Background: each front wheel of a site machine runs on two ball bearings on a fixed axle. This part closes the stack at the axle's end and keeps the wheel on.

Requirements:
- Bear on the outer bearing's inner ring only: 40 mm bore, about 53 mm over its shoulder. The seal and outer ring turn and must not be touched.
- The axle's end lies 1 mm inside the ring's face and has an M16 thread on its axis.
- An M16 hexagon screw pulls the stack together with 15 kN.
- Side force from the wheel: up to 5 kN.
- Wet, muddy floors.
- 400 a year.

Only the inner ring may be touched, so the outside diameter is 52 mm, just under its shoulder. The axle ends 1 mm short of the ring, so the cap always clamps the ring and never bottoms on the axle.

The rest is a washer strong enough to span from the screw's head to the ring. At 15 kN an 8 mm disc with a 17.5 mm hole bends to roughly 220 N/mm², which C45 carries. At 5 mm the stress would be about 570, and the cap would dish.

It is turned from bar in one simple operation and zinc-plated against the wet. Its edges have 0.5 mm chamfers, so that no burr holds it off the ring.

The part in build123d (millimetres):

```python
"""Axle cap."""

from math import acos, atan2, cos, degrees, dist, radians, sin, tan
from typing import NamedTuple
from build123d import *

CLEAR = {3: 3.4, 4: 4.5, 5: 5.5, 6: 6.6, 8: 9, 10: 11, 12: 13.5, 16: 17.5, 20: 22}
AXLE_CAP_T = 8


def step(start, length, angle):
    return start[0] + length * cos(radians(angle)), start[1] + length * sin(radians(angle))


def bearing_of(a, b):
    return degrees(atan2(b[1] - a[1], b[0] - a[0]))


class Around(NamedTuple):
    """An outline wraps round this circle."""

    x: float
    y: float
    r: float


def outline(*nodes):
    """A face through corners taken anticlockwise: (x, y) sharp, (x, y, r) rounded, or Around a circle."""
    runs = []
    for a, b in zip(nodes, nodes[1:] + nodes[:1]):
        ra, rb = (n.r if isinstance(n, Around) else 0 for n in (a, b))
        out = bearing_of(a, b) - degrees(acos((ra - rb) / dist(a[:2], b[:2])))
        runs.append([Vector(step(a, ra, out)), Vector(step(b, rb, out))])
    ways = [(end - start).normalized() for start, end in runs]
    edges = []
    for k, node in enumerate(nodes):
        if len(node) == 3:
            if not isinstance(node, Around):
                back = node[2] * tan(radians(ways[k - 1].get_angle(ways[k])) / 2)
                runs[k - 1][1] -= ways[k - 1] * back
                runs[k][0] += ways[k] * back
            edges.append(Edge.make_tangent_arc(runs[k - 1][1], ways[k - 1], runs[k][0]))
    return Face(Wire(edges + [Edge.make_line(*run) for run in runs]))


def turn(*corners, mode=Mode.ADD):
    """Revolves a half section of (radius, z) corners about z."""
    revolve(Plane.XZ * outline(*corners), Axis.Z, mode=mode)


outer = 52
inner = CLEAR[16]
length = AXLE_CAP_T
lead = 0.5

a, b = inner / 2, outer / 2
with BuildPart() as part:
    turn((a + lead, 0), (b - lead, 0), (b, lead), (b, length - lead), (b - lead, length), (a + lead, length), (a, length - lead), (a, lead))

result = part.part
```
